On a coil cart the motor's brake is released by hand through an opening in the steel deck. The opening needs a cover that one person can take off while the cart is loaded.

From the centre of the opening: it is 380 across the cart and 340 along it. Two M8 threads in the deck lie 210 to either side, across the cart.

People walk on the deck, so reckon with 1.5 kN under one foot, and nothing should trip them. The coil next to the opening may overhang the cover's edge, with as little as 40 mm above the deck. Scale falls on everything. One per cart, 40 a year.

Low height and a safe step both ask for a flat plate with nothing standing up. It is laser cut from S235, 460 x 380 and 8 thick, with corners of radius 20. It lies on the deck and rises 8 above it. That overlaps the opening by 40 at the sides, where the screws are, and by 20 at the ends.

A square edge could trip people: a walkway should have no upright step over about 4, and that one would have 8. So the top edge is milled to a bevel all round, 4 deep and 8 wide, which leaves 4 upright and stays 3 clear of the screw heads.

A raised handle would trip people and could catch under a coil. Instead a slot of 110 x 30 in the middle takes four fingers. At 8 thick, the plate lifts clear and slides out from under the coil. The slot does let some scale through.

A foot in the middle bends the plate over the 340 span: 1,500 x 340 / 4 on the 270 mm of free width left beside the slot gives 44 MPa. Two countersunk M8 screws hold it, with their heads flush with the surface.

CAD program (CadQuery, mm):

```python
"""Brake hatch."""

import cadquery as cq

PLATE = 20
HATCH_T = 8
BRAKE_HATCH = (460, 380)
BRAKE_HATCH_SCREW, HAND_SLOT = 210, (110, 30)
HATCH_BEVEL = (8, 4)  # width and depth; it leaves an upright step of 4, which trips nobody
CLEAR = {4: 4.5, 5: 5.5, 6: 6.6, 8: 9, 10: 11, 12: 13.5, 16: 17.5, 20: 22, 24: 26}


def pair(offset):
    return [(-offset, 0), (offset, 0)]


def countersunk(body, d):
    """For an ISO 10642 head."""
    return body.cskHole(CLEAR[d], 2 * 1.12 * d, 90)


outline = cq.Sketch().rect(*BRAKE_HATCH).vertices().fillet(PLATE).reset()
bevel_width, bevel_depth = HATCH_BEVEL

plate = (
    cq.Workplane("XY")
    .placeSketch(outline)
    .extrude(-HATCH_T)
    .faces(">Z")
    .edges()
    .chamfer(bevel_depth, bevel_width)
    .faces(">Z")
    .workplane(origin=(0, 0, 0))
    .slot2D(*HAND_SLOT)
    .cutBlind(-HATCH_T)
)

result = countersunk(plate.pushPoints(pair(BRAKE_HATCH_SCREW)), 8)
```
